This vacuum wall closes the rotor and stators of a small turbomolecular pump and carries its ISO-K 63 inlet (flange Ø95 × 12 mm, bore Ø70), 133.9 mm above the pump base, from which all heights count. It stands on the body's Ø88 shoulder at 63.5 mm, round a Ø75.94 pilot whose O-ring stands out to Ø76.7, over six M3 screws on Ø82 at 4.5, 67.5, 112.5, 175.5, 211.5 and 328.5°; it holds Ø75.9 spacers 2.95 mm thick, stops an 80 N wave washer at 129.8 mm, and at 90 mm and 270° takes an M5 vent plug with a 1 mm O-ring, feeding a spacer hole at 89.35 mm that may face any way. Four claws, 40.5 mm from the axis and reaching down to 114.4 mm, pull 2 kN each; add 1 bar outside, baking at 80 °C and a burst rotor, for 1,200 pumps a year.

Nearly every face is round about one axis, so the envelope is turned from 6061-T6 tube, the claw groove too, with a hooked tool let in beside the neck; a wrought wall has no casting pores to leak. Its barrel is Ø88 with a 6 mm wall, leaving at least 1 mm either side of the M3 threads. By 103.5 mm it has tapered to a Ø80 neck, 0.5 mm clear of the claws. The neck is 2 mm thick: air pressure stresses it to 0.1 × 40 / 2 = 2 MPa, and with the spacers it puts 4.95 mm of metal round a burst, which is still to be tested. The mouth flares to Ø77 so that the O-ring enters without being cut, and a lip 4.1 mm thick stops the wave washer. Inside, a groove 0.5 mm deep runs all round from 88 to 91 mm, so vent air reaches the spacer hole at any angle.

CAD program (OpenSCAD, mm):

```openscad
// Envelope.

$fn = 96;
eps = 0.01;

BODY_R = 44;
SEAM = 63.5;
PUMP_H = 133.9;
JOINT_R = 41;
JOINT_D = 3;
JOINT_PITCH = 0.5;
JOINT_TAP = 7;
JOINT_ANGLES = [4.5, 67.5, 112.5, 175.5, 211.5, 328.5];
BORE_R = 35;
STACK_R = 38;
STACK_Z = 72;
STACK_SPRING_H = 1.2;
// stage pitches
SHORT = 4.9;
TALL = 6.8;
SEATS = [for (i = [0:10]) STACK_Z + SHORT * min(i, 6) + TALL * max(i - 6, 0)];
NECK_R = 40;
SHOULDER_Z = 99;
NECK_Z = 103.5;
ISO_R = 47.5;
ISO_T = 12;
GROOVE_CORNER = 1;
PLUG_Z = 90;
PLUG_SEAT = 43.7;
PLUG_SPOT = 12.5;
PLUG_SEAL = [7.8, 0.75];

STACK_TOP = SEATS[10] + STACK_SPRING_H;
ENVELOPE_OUT = [
    [BODY_R - 0.4, SEAM], [BODY_R, SEAM + 0.4], [BODY_R, SHOULDER_Z],
    [NECK_R, NECK_Z], [NECK_R, PUMP_H - ISO_T],
    [ISO_R, PUMP_H - ISO_T], [ISO_R, PUMP_H]
];
ENVELOPE_IN = [
    [BORE_R, PUMP_H], [BORE_R, STACK_TOP], [STACK_R, STACK_TOP],
    [STACK_R, SEAM + 1.8], [STACK_R + 0.5, SEAM]
];

// A place at radius r whose z axis points away from the pump's axis.
module radial(angle, r, z) {
    rotate([0, 0, angle]) translate([r, 0, z]) rotate([0, 90, 0]) children();
}

module band(r0, r1, z0, z1) {
    translate([r0, z0]) square([r1 - r0, z1 - z0]);
}

// A blind tapped hole below z = 0, drilled three pitches deeper.
module tapped(d, pitch, deep) {
    drilled = deep + 3 * pitch;
    translate([0, 0, -deep]) cylinder(d = d, h = deep + eps);
    translate([0, 0, -drilled]) cylinder(d = d - pitch, h = drilled);
}

// Open at the bottom, with both corners of its floor rounded.
module claw_groove() {
    r0 = NECK_R;
    r1 = ISO_R - 2.5;
    z0 = PUMP_H - ISO_T;
    hull() {
        band(r0, r1, z0 - eps, z0);
        for (r = [r0 + GROOVE_CORNER, r1 - GROOVE_CORNER])
            translate([r, z0 + 2 - GROOVE_CORNER]) circle(GROOVE_CORNER);
    }
}

module rim_groove() {
    band(ISO_R - 1.5, ISO_R + eps, PUMP_H - 7.5, PUMP_H - 4.5);
}

module vent_gallery() {
    band(STACK_R - eps, STACK_R + 0.5, PLUG_Z - 2, PLUG_Z + 1);
}

module plug_port() {
    cylinder(d = PLUG_SPOT, h = 2);
    translate([0, 0, -PLUG_SEAL[1]]) cylinder(d = PLUG_SEAL[0], h = PLUG_SEAL[1] + eps);
    translate([0, 0, -8]) cylinder(r = 2.5, h = 8 + eps);
}

module envelope() {
    difference() {
        rotate_extrude($fn = 360) difference() {
            polygon(concat(ENVELOPE_OUT, ENVELOPE_IN));
            claw_groove();
            rim_groove();
            vent_gallery();
        }
        for (angle = JOINT_ANGLES)
            rotate([0, 0, angle]) translate([JOINT_R, 0, SEAM])
                rotate([180, 0, 0]) tapped(JOINT_D, JOINT_PITCH, JOINT_TAP);
        radial(-90, PLUG_SEAT, PLUG_Z) plug_port();
    }
}

envelope();
```
